A robot's head turns 60 degrees each way on this part, and two cables of 4 mm, with their small plugs, pass down through its middle. Distances are below the face that the head's bracket sits on.

Two 6004 bearings (20 × 42 × 12) occupy 15 to 27 and 41 to 53; the part must draw out of them for service. A toothed pulley with a 20 mm bore has its belt at 122 and its M4 set screw at 111. A 4 mm pin at 133, pressed in toward the front, marks the home position.

The bracket is 3 mm thick, with a 20 mm centre hole and four M4 screws on a radius of 16, at 45 degrees to the front. The head's centre is 89 mm above the face, and a push there can reach 80 N. The drive gives 1.5 N m at most. Indoor use; sixty a year.

Cables through the middle mean a hollow shaft, and the bearings fix its outside at 20 mm. I bore it 12 mm, which leaves a 4 mm wall. The push gives 80 × 110 = 8.8 N m at the upper bearing, or 13 MPa, so the bore costs nothing that matters. Over a 26 mm spacing the bearings see about 420 and 340 N, little for a 6004.

It is turned from C45 and blackened. The seat is 0.02 mm under size, so the inner rings slide on. They are held between a 25 mm shoulder above and a circlip below, and the shaft lifts out once the pin, the pulley and the clip are off.

On top, a flange 44 mm in diameter and 8 mm thick takes the four M4 threads, and a 19.8 mm spigot centres the bracket. Lower down, a flat 1 mm deep keeps the pulley's set screw from slipping and from marking the seat. The pin's hole is 0.03 mm tight.

The model, in build123d:

```python
"""Neck shaft, upright about z; the front is -y. Heights count from the robot's floor, so the face that the head's bracket sits on lies at z = 1183."""

import math
from build123d import *

NECK_BEARING = (20, 42, 12)
NECK_CLIPS = ((19, 1.2, 1.3), (44.5, 1.75, 1.85))
FLAG_D = 4
PIN_PRESS = 0.03
RING_PLAY = 0.02
NECK_SEATS = (1130, 1156)
NECK_SHAFT_Z, NECK_BORE, NECK_FLANGE, NECK_FLANGE_D, HEAD_SCREW_R = 1045, 12, (1175, 1183), 44, 16
FLAG_Z = 1050
BELT_Z = 1061


def polar(r, degrees):
    return r * math.cos(math.radians(degrees)), r * math.sin(math.radians(degrees))


def rod(d, start, end):
    start, end = Vector(start), Vector(end)
    return Solid.make_cylinder(d / 2, (end - start).length, Plane(start, z_dir=end - start))


def block(x0, x1, y0, y1, z0, z1):
    return Solid.make_box(x1 - x0, y1 - y0, z1 - z0, Plane((x0, y0, z0)))


def spokes(r, first=0):
    return [polar(r, first + 90 * k) for k in range(4)]


def turned(profile):
    """A body of revolution about z, from (diameter, z) corners."""
    with BuildPart() as body:
        with BuildSketch(Plane.XZ):
            Polygon(*[(d / 2, z) for d, z in profile], align=None)
        revolve(axis=Axis.Z)
    return body.part


def turned_piece(outside, inside):
    return turned([*outside, *inside[::-1]])


def groove(d, z, width):
    """A circlip's groove, as a ring to cut away: d is (seat, floor)."""
    return turned([(d[0], z), (d[1], z), (d[1], z + width), (d[0], z + width)])


NECK_SEAT_D = NECK_BEARING[0] - RING_PLAY
NECK_TOP = NECK_SEATS[1] + NECK_BEARING[2]
NECK_SHAFT = ([(19, NECK_SHAFT_Z), (NECK_SEAT_D, NECK_SHAFT_Z + 0.5), (NECK_SEAT_D, NECK_TOP), (25, NECK_TOP), (25, NECK_FLANGE[0]),
               (NECK_FLANGE_D - 1, NECK_FLANGE[0]), (NECK_FLANGE_D, NECK_FLANGE[0] + 0.5), (NECK_FLANGE_D, NECK_FLANGE[1]), (19.8, NECK_FLANGE[1]), (19.8, NECK_FLANGE[1] + 2), (18.8, NECK_FLANGE[1] + 2.5)],
              [(NECK_BORE + 2, NECK_SHAFT_Z), (NECK_BORE, NECK_SHAFT_Z + 1), (NECK_BORE, NECK_FLANGE[1] + 1.5), (NECK_BORE + 2, NECK_FLANGE[1] + 2.5)])
NECK_FLAT = (BELT_Z + 6.5, BELT_Z + 16.5, NECK_BEARING[0] / 2 - 1)  # for the pulley's set screw: from, to, distance from the axis

with BuildPart() as shaft:
    add(turned_piece(*NECK_SHAFT))
    add(groove((21, NECK_CLIPS[0][0]), NECK_SEATS[0] - NECK_CLIPS[0][2], NECK_CLIPS[0][2]), mode=Mode.SUBTRACT)
    add(block(-10, 10, -12, -NECK_FLAT[2], *NECK_FLAT[:2]), mode=Mode.SUBTRACT)
    add(rod(FLAG_D - PIN_PRESS, (0, 0, FLAG_Z), (0, -12, FLAG_Z)), mode=Mode.SUBTRACT)
    with Locations(*[(x, y, NECK_FLANGE[1]) for x, y in spokes(HEAD_SCREW_R, 45)]):
        Hole(2, NECK_FLANGE[1] - NECK_FLANGE[0])

result = shaft.part
```
